A groove round a gripper's aluminium housing holds moving rollers and has to be closed against chips once they are fitted. Measured back from a shoulder of 69.2 mm diameter, the groove runs from 1.3 to 9.4 mm. The housing is 68.6 mm js8 across on both sides of it as far as 12 mm, and 68.3 mm from 12.5 mm on. The cover goes on from the rear. Inside the groove the rollers sweep out to 33.8 mm from the axis. No working load falls on the cover, but it rides on a housing that starts and stops twice for each bar, in coolant, and must come off again for service. Plan for 1,200 a year.

With no load to carry, a thin ring that holds by its own fit is enough. It is turned from 6061-T6 tube in one holding and anodised black, with the bore masked to keep the fit.

The bore is 68.52 mm, nominally 0.08 mm tight on the seat and 0.22 mm free on the 68.3 mm body, so it slides easily until the last stretch. A 20 degree lead-in at the front starts the press. The bore stays at a radius of 34.26 mm, over 0.4 mm outside the rollers.

At 12.5 mm long it covers the groove and grips the seat on both sides. Its rims are 70.4 mm across. The front one stands 0.6 mm proud of the shoulder all round, which gives an edge to push it off by. Between the rims the outside is 70.1 mm.

The model, in CadQuery:

```python
"""Band."""

from math import radians, tan
import cadquery as cq

LEAD_ANGLE = 20  # of the bore's lead-in, which starts the press
EDGE_BREAK = 0.3
BAND_SEAT_D = 68.6
BAND_D = 70.4
BAND_PRESS = 0.08  # bore JS8 on a js8 seat
BAND_L = 12.5
BAND_WAIST_D = 70.1
BAND_RIMS = (2.5, 1.2)  # front, rear
BAND_RAMP = 0.3
BAND_BORE = BAND_SEAT_D - BAND_PRESS
FLARE = 2 * tan(radians(LEAD_ANGLE))  # of a lead-in's diameter, per mm
BAND_MOUTH_D = BAND_BORE + EDGE_BREAK * FLARE

front, rear = BAND_RIMS[0], BAND_L - BAND_RIMS[1]
band = (
    cq.Workplane("XZ")
    .polyline([
        (BAND_MOUTH_D / 2, 0),
        (BAND_D / 2, 0),
        (BAND_D / 2, front),
        (BAND_WAIST_D / 2, front + BAND_RAMP),
        (BAND_WAIST_D / 2, rear - BAND_RAMP),
        (BAND_D / 2, rear),
        (BAND_D / 2, BAND_L),
        (BAND_BORE / 2, BAND_L),
        (BAND_BORE / 2, EDGE_BREAK),
    ])
    .close()
    .revolve(360, (0, 0, 0), (0, 1, 0))
    .faces("<Z or >Z")
    .edges(cq.selectors.RadiusNthSelector(-1))
    .chamfer(EDGE_BREAK)
)

result = band
```
